- Job: hold the fixed bearings of a ball screw and join the cylinder's barrel to the coupling housing behind it.
- Datum: the barrel's rear face, with distances toward the motor positive. The housing's front face is at 22.
- Both neighbours are 54 mm square with R4 corners and have 44 mm bores, the barrel's 9 deep. Each joint has a 41 x 1.5 O-ring and a 3 mm pin standing 3 out, 23.5 to one side and 11 up.
- Four M6 screws pass right through on a 38 mm square.
- Bearings: two 10 x 30 x 9, back to back, from 0 to 18. An M33 x 1 ring, 8 long, clamps them from behind.
- A 15 mm screw collar turns from -4 to 0.
- Rubber buffer, 33.6 across and 5 thick, front face at -9; a 34 mm piston strikes it.
- Thrust 1,800 N, peak 2,800 N, both ways. The motor is lined up through this piece.
- Quantity: 300 a year.

Thrust and alignment both pass through this cap. It is turned from 6061-T6 bar, squared on the mill and black anodised.

The bearings seat against a 4 mm lip with a 25 mm hole, which clears the turning collar. At the peak the lip shears at 2,800 / (π × 30 × 4) = 7.4 MPa. The 30 mm seat ends at 17, so the outer rings stand 1 mm proud and the clamping ring bears on them and not on the cap. A 2 mm relief lets the M33 x 1 thread run out.

The front spigot is 43.92 mm and 8 long. The rear pilot is 43.96 mm and 6 long: the closer fit is on the side that lines the motor up with the screw. Both carry a groove that squeezes its O-ring by 20%.

The buffer lies in a 34 mm seat, and the bore ahead of it widens to 36 mm for the bulging rubber and the piston. Pin holes are 3.3 mm, so the pins only set the angle.

CAD program (OpenSCAD, mm):

```openscad
// Rear cap.

$fn = 96;

SLIP = 0.04;  // pilots that line the motor up with the screw
SPIGOT_PLAY = 0.08;  // of the front spigot in the barrel's bore
LEAD_IN = 0.5;
EDGE = 0.3;
DRILL_POINT = 140;
CLEAR = 6.6;  // clearance holes
PROFILE_W = 54;
PROFILE_R = 4;
BOLT_SQUARE = 38;  // ISO 15552, size 40
SEAT_D = 44;
DOWEL_AT = [-23.5, 11];
DOWEL_HOLE_L = 6;
DOWEL_CLEAR = 3.3;
REAR_CAP_L = 22;
SPIGOT_L = 8;
PILOT_L = 6;
ORING_GROOVE_D = 41.6;
ORING_GROOVE_W = 2;
ORING_AT = 3;
BUFFER_D = 34;
BUFFER_SUNK = 1.5;
WELL_D = 36;  // the buffer lies down a well, where it can bulge and the piston can follow it
REAR_LIP_L = 4;
RELIEF_L = 2;  // thread reliefs
BEARING_D = 30;
BEARING_L = 9;
BEARING_AT = 0;
LIP_D = 25;
RETAINER_D = 33;
REAR_FLOOR = BEARING_AT - REAR_LIP_L;

SPIGOT_D = SEAT_D - SPIGOT_PLAY;
PILOT_D = SEAT_D - SLIP;
REAR_END = REAR_CAP_L + PILOT_L;
SEAT_END = BEARING_AT + 2 * BEARING_L - 1;  // the outer rings stand 1 proud, for the retainer to bear on
SPIGOT_CHAMFER = 1;
RETAINER_RELIEF_D = RETAINER_D + 0.4;
eps = 0.01;

// An O-ring groove's corners as [x, diameter], in a surface of diameter d.
function o_ring_groove(x, d) = [
    [x - ORING_GROOVE_W / 2, d],
    [x - ORING_GROOVE_W / 2, ORING_GROOVE_D],
    [x + ORING_GROOVE_W / 2, ORING_GROOVE_D],
    [x + ORING_GROOVE_W / 2, d]
];

// Outside, toward the rear
REAR_CAP_SPIGOT = [
    [-SPIGOT_L, SPIGOT_D - 2 * SPIGOT_CHAMFER],
    [-SPIGOT_L + SPIGOT_CHAMFER, SPIGOT_D],
    each o_ring_groove(-ORING_AT, SPIGOT_D),
    [0, SPIGOT_D]
];
REAR_CAP_PILOT = [
    [REAR_CAP_L, PILOT_D],
    each o_ring_groove(REAR_CAP_L + ORING_AT, PILOT_D),
    [REAR_END - LEAD_IN, PILOT_D],
    [REAR_END, PILOT_D - 2 * LEAD_IN]
];

// Inside, back toward the front
REAR_CAP_SEAT = [
    [REAR_END, RETAINER_D + 2 * EDGE],
    [REAR_END - EDGE, RETAINER_D],
    [SEAT_END + RELIEF_L, RETAINER_D],
    [SEAT_END + RELIEF_L, RETAINER_RELIEF_D],
    [SEAT_END, RETAINER_RELIEF_D],
    [SEAT_END, BEARING_D + 2 * LEAD_IN],
    [SEAT_END - LEAD_IN, BEARING_D],
    [BEARING_AT, BEARING_D],
    [BEARING_AT, LIP_D]
];
REAR_CAP_RECESS = [
    [REAR_FLOOR, LIP_D],
    [REAR_FLOOR, BUFFER_D],
    [REAR_FLOOR - BUFFER_SUNK + EDGE, BUFFER_D],
    [REAR_FLOOR - BUFFER_SUNK, BUFFER_D + 2 * EDGE],
    [REAR_FLOOR - BUFFER_SUNK, WELL_D],
    [-SPIGOT_L + LEAD_IN, WELL_D],
    [-SPIGOT_L, WELL_D + 2 * LEAD_IN]
];

// Revolves a contour of [x, diameter] corners, with x along the axis.
module revolved(contour) {
    rotate_extrude()
        polygon([for (p = contour) [p[1] / 2, p[0]]]);
}

module flange() {
    linear_extrude(REAR_CAP_L)
        difference() {
            offset(r = PROFILE_R)
                square(PROFILE_W - 2 * PROFILE_R, center = true);
            circle(d = BUFFER_D);
            for (y = [-1, 1], z = [-1, 1])
                translate([y, z] * BOLT_SQUARE / 2)
                    circle(d = CLEAR);
        }
}

// A dowel's hole, with a drill's point and a chamfered mouth.
module dowel_hole(d) {
    point = d / 2 / tan(DRILL_POINT / 2);
    revolved([
        [-eps, 0],
        [-eps, d + 2 * EDGE],
        [0, d + 2 * EDGE],
        [EDGE, d],
        [DOWEL_HOLE_L, d],
        [DOWEL_HOLE_L + point, 0]
    ]);
}

// The cap is drawn along Z, with (x, y) = (y, z), and laid along X.
rotate([90, 0, 90])
    difference() {
        union() {
            flange();
            revolved(concat(REAR_CAP_SPIGOT, REAR_CAP_PILOT, REAR_CAP_SEAT, REAR_CAP_RECESS));
        }
        translate(DOWEL_AT)
            dowel_hole(DOWEL_CLEAR);
        translate([DOWEL_AT[0], DOWEL_AT[1], REAR_CAP_L])
            mirror([0, 0, 1])
                dowel_hole(DOWEL_CLEAR);
    }
```
